A flat gear sector in a wearable claw swings through 74° on a thin deck. Design the pin that holds it there. Heights are from the deck's top face.

- The deck is 2.5 mm board and can be slotted.
- The sector is 2.5 mm thick, rides 0.2 mm above the deck and has a 9 mm bore.
- A loose round bush, 8.7 mm across and 2.5 mm thick, fills that bore. Its hole can be cut to suit the pin.
- From 3.2 mm up, a side wall stands 2.25 mm from the pin's axis; along the wall there is room. Below that the wall is open, and the sector and bush reach into the opening.
- A rack pushes the sector parallel to that wall with up to 30 N, at mid-thickness.
- The sector must turn freely but not lift off.
- It goes in last, from above, without glue. 3,000 a year, used indoors.

The bush already makes the round bearing, so the pin itself can be flat: a T in 2.5 mm MDF, laser-cut. It stands parallel to the wall, where its 1.25 mm half thickness fits into the 2.25 mm of room, and where its width lies in line with the rack's push.

A tenon 4 mm wide grips the deck. Above it the shank widens to 5 mm, and the shoulder stops on the deck, which sets the height. The head's underside is then 2.9 mm up, 0.2 mm over the sector. The head is 12 mm wide, so it overlaps the 9 mm bore by 1.5 mm at each end.

30 N acts 1.45 mm above the deck and bends the tenon with 44 N mm, about 6.5 MPa on 4 × 2.5 mm.

The model, in CadQuery:

```python
"""Sector pin. Its shoulder stops on the deck, and leaves the sector free under its head. Y is up, and the deck's top face is at Y = 14.9."""

import cadquery as cq

T = 2.5
PLAY = 0.2  # on each side of a waxed piece that slides
LEAD = 0.4  # lead-in on tenons and laps
SECTOR_Z = 15.1
DECK_Z = SECTOR_Z - PLAY - T
PIN_W = 5
PIN_TENON = 4
PIN_HEAD = 12

head = SECTOR_Z + T + PLAY

tenon = (
    cq.Workplane("XY", origin=(0, DECK_Z, 0))
    .box(PIN_TENON, head - DECK_Z, T, centered=(True, False, False))
    .edges("|Z")
    .chamfer(LEAD)
)
shoulder = cq.Workplane("XY", origin=(0, DECK_Z + T, 0)).box(
    PIN_W, head + 1 - (DECK_Z + T), T, centered=(True, False, False)
)
pin_head = (
    cq.Workplane("XY", origin=(0, head, 0))
    .box(PIN_HEAD, 3, T, centered=(True, False, False))
    .edges("|Z")
    .fillet(0.8)
)

result = tenon.union(shoulder).union(pin_head)
```
